The mast of a driverless stacker is held to the chassis by two upper lugs, and this part joins them so that they stay square and at the right distance, against a sideways push of 0.3 kN when the truck stacks on a 2 % side slope. Taking the chassis bulkhead's front face and the lugs' lower edge as datums, the lugs are 110 mm high, reach 90 mm forward from the bulkhead, and their inner faces are 734 mm apart; two lift cylinders of 65 mm diameter stand 330 mm to each side of the middle with their axes 47 mm in front of the bulkhead. It is used indoors, joins a painted steel weldment, and 60 are needed a year.

The part has to bridge 734 mm in the narrow space behind the cylinders. Their rear sides are 47 - 32.5 = 14.5 mm from the bulkhead, so a flat bar fits and a tube or folded section of useful depth does not.

I take 12 mm S355 plate, which leaves 2.5 mm to the cylinders. It is 85 mm high, and welds to the lugs' inner faces. The section of 1,020 mm² carries 0.3 kN at well under 1 MPa, so strength does not set the size.

Laser cutting gives the length that spaces the lugs, and the blank needs no bend or hole. Its edges are broken by 0.2 mm, because hands meet them during welding and the paint holds better there.

CAD program (build123d, mm):

```python
"""Mast tie. x runs across the truck from its middle, y upward from 75.5 mm above the lugs' lower edge, so the top stands 8 mm above the lugs; z = 12 is the face on the bulkhead, z = 0 the one toward the cylinders."""

from build123d import *

EDGE_BREAK = 0.2  # cut edges that a hand meets are brushed off at the bench, before welding and coating
LUG_X = 367
TIE_T = 12
TIE_H = 85
LOW = (Align.CENTER, Align.CENTER, Align.MIN)


def break_edges(part, t, size):
    """Chamfers the outline and the openings of a cut sheet on both skins; size 0 leaves it as the laser does."""
    if size:
        rims, sharp = [(face, set(face.edges())) for face in part.faces()], []
        for edge in part.edges():
            beside = [face.normal_at(edge @ 0.5) for face, rim in rims if edge in rim]
            if len(beside) == 2 and beside[0].dot(beside[1]) < 0.9 and not edge.is_closed and abs(edge.length - t) > 0.05:
                sharp.append(edge)
        chamfer(sharp, size)


edge = EDGE_BREAK

with BuildPart() as part:
    Box(2 * LUG_X, TIE_H, TIE_T, align=LOW)
    break_edges(part, TIE_T, edge)

result = part.part
```
